Design the piece that joins a bicycle's handlebar to its upright stem. The stem is a 22.2 mm tube; take its axis and top end as datum. The bar's axis crosses 26 mm ahead and 12 mm below. The bar is 22.2 mm thick and sits in a split sleeve of 25.4 mm outside diameter, fitted last; before that, this piece must be threaded over the bar's bends, which have a centreline radius of 45 mm. An M8 x 180 draw bolt runs down the stem's axis to an expander, and its head must bear 6 mm above the stem's end. A rider may put 500 N on one grip, 238 mm to the side. All joints are torch brazed, and the piece is in full view and in the rain. We need 30,000 a year.

Two crossing bores close together, and a visible surface, suit an investment casting in steel, chromed after brazing.

The eye's length follows from the bends. A 22.2 mm bar bent at 45 mm has radii of 56.1 and 33.9 mm, so an eye 26 mm long needs 56.1 - √(33.9² - 13²) = 24.8 mm of bore. The sleeve and its braze gap ask for 25.7 mm, so the eye passes. At 40 mm long it would need 28.7 mm and jam. The eye's wall is 1.85 mm at its ends and swells to 2.85 mm in the middle.

The stem's socket is 27 mm deep in a 27 mm barrel, with a wall of 2.25 mm. Its closed top is 6 mm thick, with an 8.4 mm hole, and takes the draw bolt's head. An 18 mm wide, 20 mm high block ties barrel and eye together, and 1.9 mm of metal stays between the two bores.

The model, in FreeCAD:

```python
"""Stem lug. z runs up the stem's axis, with the stem's top end at z = 667; x points ahead."""

import FreeCAD as App
import Part
from FreeCAD import Vector

LUG_WALL = 2
BRAZE = 0.15
BAR_D = 22.2
STEM_TO = 667
BAR_AT = (26, 655)
EYE_D = 25.4
EYE_L = 26

STEM_LUG = (STEM_TO - 27, STEM_TO + 6)

stem = Part.makeCylinder(13.5, STEM_LUG[1] - STEM_LUG[0], Vector(0, 0, STEM_LUG[0]))
top_edges = [e for e in stem.Edges if e.BoundBox.ZMin > STEM_LUG[1] - 0.01]
stem = stem.makeFillet(3, top_edges)

bar_centre = Vector(BAR_AT[0], 0, BAR_AT[1])
profile = [
    (0, EYE_L / 2),
    (EYE_D / 2 + LUG_WALL, EYE_L / 2),
    (EYE_D / 2 + 3, 7),
    (EYE_D / 2 + 3, -7),
    (EYE_D / 2 + LUG_WALL, -EYE_L / 2),
    (0, -EYE_L / 2),
]
points = [bar_centre + Vector(x, y, 0) for x, y in profile]
barrel = Part.Face(Part.makePolygon(points + points[:1])).revolve(bar_centre, Vector(0, 1, 0), 360)

web = Part.makeBox(BAR_AT[0], 18, 20, Vector(0, -9, BAR_AT[1] - 10))

stem_bore = Part.makeCylinder(BAR_D / 2 + BRAZE, STEM_TO - 600, Vector(0, 0, 600))
bolt_hole = Part.makeCylinder(8.4 / 2, 100, Vector(0, 0, 600))
eye_bore = Part.makeCylinder(
    EYE_D / 2 + BRAZE, 60, Vector(BAR_AT[0], -30, BAR_AT[1]), Vector(0, 1, 0)
)

casting = stem.fuse(barrel).fuse(web).cut(stem_bore).cut(bolt_hole).cut(eye_bore)

result = casting.removeSplitter()
Part.show(result)
```
